This part helps a sinking pool robot turn onto its wheels. It must lift at least 0.8 N in water, high up under the shell's shoulder, and one shape should serve left and right.

Coordinates: x from the part's middle, y outward from the robot's centre line, z up from the floor; mm.
- The shell's posts come down at x ±45, y 96. They are 7.7 across at z 102 and slightly thicker above.
- Two shell ribs, 2.8 thick, stand at x ±12 from y 90 outward.
- Towers of the lower hull end at z 101.5, under the posts.
- The shell's underside passes about (y, z) = (62, 144), (85, 128), (105, 107) up to x ±38, and (62, 138), (85, 124), (105, 106) at x ±54.
- Pod ears reach out to y 61.

Depth is 2 m, in chlorinated water. Make 100,000 a year.

Lift needs volume that can't fill with water, so the part is closed-cell expanded polypropylene, 60 g/L, moulded from beads to shape. About 100 cm³ gives 0.1 × (1 − 0.06) × 9.81 = 0.92 N.

The block fills the shoulder: 107 mm long, from y = 64 to 104.5 mm, with a flat underside at z = 102 mm and a curved roof just under the shell. The roof drops toward both ends alike, so the block is symmetrical and turns round for the other side.

Two 7.2 mm holes are pressed over the posts and grip by about 0.4 mm, which holds the float while the robot is built. Once the hull is on, its towers stand 0.5 mm below the block and shut it in, so it needs no glue or screw. Two 4 mm slots, open outward, pass the shell's ribs. Holes and slots widen upward by 1°, so the block leaves its mould freely.

CAD program (build123d, mm):

```python
"""Float. x is from its own middle, y from the robot's centre line and z from the floor; turned half round about z, the same shape serves the other side.
With the steel ballast low in the hull, it turns the sinking cleaner onto its wheels."""

import math
from build123d import *

DRAFT = 1.0
HOOD_TOP = 152
BALLAST_X = -20
BALLAST_RIBS = (-12, 12)
HULL_SCREWS = [(x, side * y, z) for x, y, z in ((-138, 62, 92), (-65, 96, 100), (25, 96, 100), (168, 62, 84)) for side in (-1, 1)]
FLOAT_FROM, FLOAT_R, FLOAT_Z, FLOAT_HOLE, FLOAT_SLOT = 64, 8.5, 102, 7.2, (4, 89)  # slot for a shell rib: width, inner end
FLOAT_ROOF = {38: [(62, 143), (85, 127.5), (105, 106)], 54: [(62, 137), (85, 123.5), (105, 105)]}  # profiles (y, z) at two distances from its middle


def drafted(outline, z0, z1, draft):
    """The outline stands at z0 and narrows toward z1."""
    with BuildPart() as feature:
        extrude(outline, amount=abs(z1 - z0), dir=(0, 0, 1), taper=draft)
    return Pos(0, 0, z0) * (feature.part if z1 > z0 else feature.part.mirror(Plane.XY))


def slab(length, width, radius, z0, z1, draft=DRAFT):
    with BuildSketch() as outline:
        RectangleRounded(length, width, radius) if radius else Rectangle(length, width)
    return drafted(outline.sketch, z0, z1, draft)


def turned(points):
    """A body of revolution about z through the points (r, z)."""
    with BuildPart() as feature:
        with BuildSketch(Plane.XZ):
            Polygon(*points, align=None)
        revolve(axis=Axis.Z)
    return feature.part


def peg(d, z0, z1, draft=DRAFT, lead=0.0):
    """d across at z0 and narrower toward z1. As a hole it takes a lead-in at z0."""
    way, tip = math.copysign(1, z1 - z0), d / 2 - abs(z1 - z0) * slope(draft)
    mouth = [(d / 2 + lead, z0), (d / 2, z0 + way * lead)] if lead else [(d / 2, z0)]
    return turned([(0, z0), *mouth, (tip, z1), (0, z1)])


def slope(angle):
    return math.tan(math.radians(angle))


boss_x, boss_y = next((x - BALLAST_X, y) for x, y, _ in HULL_SCREWS if x > BALLAST_X and y > 0)
edge, top, (slot_w, slot_end) = boss_y + FLOAT_R, HOOD_TOP, FLOAT_SLOT
with BuildPart() as block:
    for x, roof in sorted((end * x, roof) for end in (-1, 1) for x, roof in FLOAT_ROOF.items()):
        with BuildSketch(Plane.YZ.offset(x)):
            with BuildLine():
                ThreePointArc(*roof)
                Polyline(roof[0], (roof[0][0], FLOAT_Z), (roof[-1][0], FLOAT_Z), roof[-1])
            make_face()
    loft(ruled=True)
    add(Pos(0, (FLOAT_FROM + edge) / 2, 0) * slab(2 * (boss_x + FLOAT_R), edge - FLOAT_FROM, FLOAT_R, FLOAT_Z, top), mode=Mode.INTERSECT)
    # It is pressed onto the bosses, and the hull's screw towers shut it in
    with Locations((-boss_x, boss_y), (boss_x, boss_y)):
        add(peg(FLOAT_HOLE, FLOAT_Z, top, -DRAFT), mode=Mode.SUBTRACT)
    with Locations(*[(x, edge) for x in BALLAST_RIBS]):
        add(slab(slot_w, 2 * (edge - slot_end), 1.5, FLOAT_Z, top, -DRAFT), mode=Mode.SUBTRACT)

result = block.part
```
